Soup or sauce for a buffet sits in this removable pot, which hangs in a bath of hot water and must hold at least 6 litres. Heights are from the top of the warmer's cover. The pot rests on a round bead, 7 mm thick, whose centre line is a 223 mm circle 3.5 mm up. Below, the well is 216 mm across inside and its floor lies 165.2 mm down. Water is poured in to 21 mm above that floor before the pot goes in, and must not float it when empty. The lid's underside slopes down outward at 25° and passes 60.6 mm up at a radius of 113 mm. The lid's turned-down lip is 233.6 mm across inside at the rim. Staff lift the pot out hot, with up to 7 kg of food, in gloved hands. It is washed daily. Yearly need: 4,000.

Daily washing and acid food call for 304 stainless, polished. At 0.61 mm the pot weighs 0.84 kg, against about 0.5 kg of lift from hot water at the highest fill.

The 202 mm body keeps 7 mm from the well's wall, and the floor hangs 19 mm above the well's. A 35° conical shoulder meets the bead on a circle, so the pot centres itself and does not jam.

Above the bead there is room to widen. The band swells to 232 mm and narrows to about 223 mm at the neck, which brings the total to 7.0 litres: about 4.6 in the body and 2.4 above.

The cup is drawn in three stages with a 12 mm floor radius. The band is wider than the neck, so a rubber punch bulges it after drawing. The rim then turns outward at 25° to match the lid and is curled under. It overhangs the neck by nearly 5 mm, with no raw edge for the fingers.

CAD program (CadQuery, mm):

```python
"""Pot. Floor, body, shoulder, a band that narrows upward, and the curled rim under the lid.

The solid's z = 0 is the underside of the pot's floor, 146 mm below the top of the warmer's cover.
TOP, POT_Z, LID_Z, rim_z and seat_z count from the table on which the warmer stands.
"""

from math import atan2, copysign, cos, radians, sin, tan
import cadquery as cq

T = 0.76
THIN = 0.61
WALL_H = 219
FOOT_H = 13
PLATE_T = 0.91
BASE = FOOT_H + PLATE_T
TOP = BASE + WALL_H + T
WELL_R = 108
FLOOR_R = 12
BEAD_R = 3.5
POT_R, POT_DEPTH, SHOULDER_FILLET = 101, 146, 5
BELLY_R, BELLY_FILLET, NECK_R, POT_RIM_R, SEAT_ANGLE = 117, 12, 111, 115, 35
CURL_R, CURL_ANGLE = 0.9, 200  # the rim is curled under, where fingers lift the pot
POT_Z = TOP - POT_DEPTH
LID_CROWN_R = 110
LID_SINK = 5
RIM_ANGLE = 25
LID_Z = TOP + 57


def rim_z(r):
    """Height of the cone on which the lid lies."""
    return LID_Z + LID_SINK - (r - LID_CROWN_R) * tan(radians(RIM_ANGLE))


def seat_z(r):
    """Height of the pot's conical shoulder, which touches the well's bead."""
    return TOP + BEAD_R + BEAD_R / cos(radians(SEAT_ANGLE)) + (r - WELL_R - BEAD_R) * tan(radians(SEAT_ANGLE))


def beside(point, heading, distance):
    """Point at a distance to the left of a heading (to the right if negative)."""
    return (point[0] - distance * sin(heading), point[1] + distance * cos(heading))


under_rim = THIN / cos(radians(RIM_ANGLE))
points = [(0, POT_Z), (POT_R, POT_Z), *((r, seat_z(r)) for r in (POT_R, BELLY_R)), *((r, rim_z(r) - under_rim) for r in (NECK_R, POT_RIM_R))]
outside = [(r, z - POT_Z) for r, z in points]
headings = [atan2(q[1] - p[1], q[0] - p[0]) for p, q in zip(outside, outside[1:])]

# Each bend: centre, radius (negative where the wall turns right), heading before and after
bends = []
for corner, radius, a, b in zip(outside[1:], [FLOOR_R, SHOULDER_FILLET, BELLY_FILLET, 1.5], headings, headings[1:]):
    radius = copysign(radius, b - a)
    bends.append((beside(corner, (a + b) / 2, radius / cos((b - a) / 2)), radius, a, b))
bends.append((beside(outside[-1], headings[-1], -CURL_R), -CURL_R, headings[-1], headings[-1] - radians(CURL_ANGLE)))

# Up the outside to the end of the curl, then back down the inside
profile = cq.Workplane("XZ").moveTo(0, 0)
for center, radius, a, b in bends:
    start, middle, end = (beside(center, h, -radius) for h in (a, (a + b) / 2, b))
    profile = profile.lineTo(*start).threePointArc(middle, end)
for center, radius, a, b in reversed(bends):
    start, middle, end = (beside(center, h, THIN - radius) for h in (b, (a + b) / 2, a))
    profile = profile.lineTo(*start).threePointArc(middle, end)

result = profile.lineTo(0, THIN).close().revolve(360, (0, 0, 0), (0, 1, 0))
```
